- Holds the gearmotor that drives one wheel of an indoor robot, in line with the wheel's axle.
- Datum: the axle's axis; x runs along the robot, y up.
- Gearmotor: 42 mm body, 131 mm long, 0.72 kg. Its face has a 25 mm boss, 2.5 mm high, and four M4 threads 16 mm from the axis, on x and y.
- Support: four M4 screws at x ±22, y ±16, with 8 mm spacers on the wheel side and 7 mm heads on the motor side.
- The motor's shaft enters a bored axle that already runs in its own bearings, so the shaft must set the motor's position.
- Torque: 2.7 N m rated, 8 N m peak.
- The robot's floor lies 24 mm below the axis.
- 8 a year.

The axle already fixes the motor's line, so a plate that also located it tightly would fight the bearings. I give every M4 screw a 4.5 mm hole and the 25 mm boss a 25.3 mm bore. The support screws are tightened last, once the shaft has found its place.

At peak torque each support screw carries 8 / (4 x 0.0272) = 74 N, so 4 mm of 6061-T6 is ample, and it takes in the whole boss. The plate is 46 mm high, which clears the floor by 1 mm, and 58 mm long. Both sizes leave 4.75 mm of metal outside the support holes.

Between the bore and each motor screw only 1.1 mm remains. I accept that, because the motor is clamped by its face and the bore carries nothing. The outline is laser cut and the holes are drilled in a jig.

CAD program (OpenSCAD, mm):

```openscad
/* Motor plate. Its screws are tightened last, when the shaft has centred the motor in the axle.

Unlike in the brief, x is upright here and y runs along the robot; the motor's face lies on z = 0, and z points to the wheel. */

$fn = 96;

CLEAR_4 = 4.5;  // ISO 273 clearance hole
DRIVE_PITCH = [32, 44];
MOTOR_PLATE = [46, 58];
MOTOR_PLATE_R = 5;
MOTOR_PLATE_T = 4;
MOTOR_PCD = 32;
MOTOR_BOSS = 25;

function grid(a, b, x = 0, y = 0) =
    [for (i = [-1, 1], j = [-1, 1]) [x + i * a / 2, y + j * b / 2]];

function polar(r, angle) = [r * cos(angle), r * sin(angle)];

function bolt_circle(d, count = 4, start = 45) =
    [for (k = [0 : count - 1]) polar(d / 2, start + 360 * k / count)];

DRIVE_SCREWS = grid(DRIVE_PITCH[0], DRIVE_PITCH[1]);

module holes(spots, d) {
    for (spot = spots)
        translate(spot) circle(d = d);
}

module rounded_rect(size, r) {
    offset(r = r) offset(delta = -r) square(size, center = true);
}

module plate() {
    linear_extrude(MOTOR_PLATE_T)
        difference() {
            rounded_rect(MOTOR_PLATE, MOTOR_PLATE_R);
            holes([[0, 0]], MOTOR_BOSS + 0.3);
            holes(concat(bolt_circle(MOTOR_PCD, start = 0), DRIVE_SCREWS), CLEAR_4);
        }
}

plate();
```
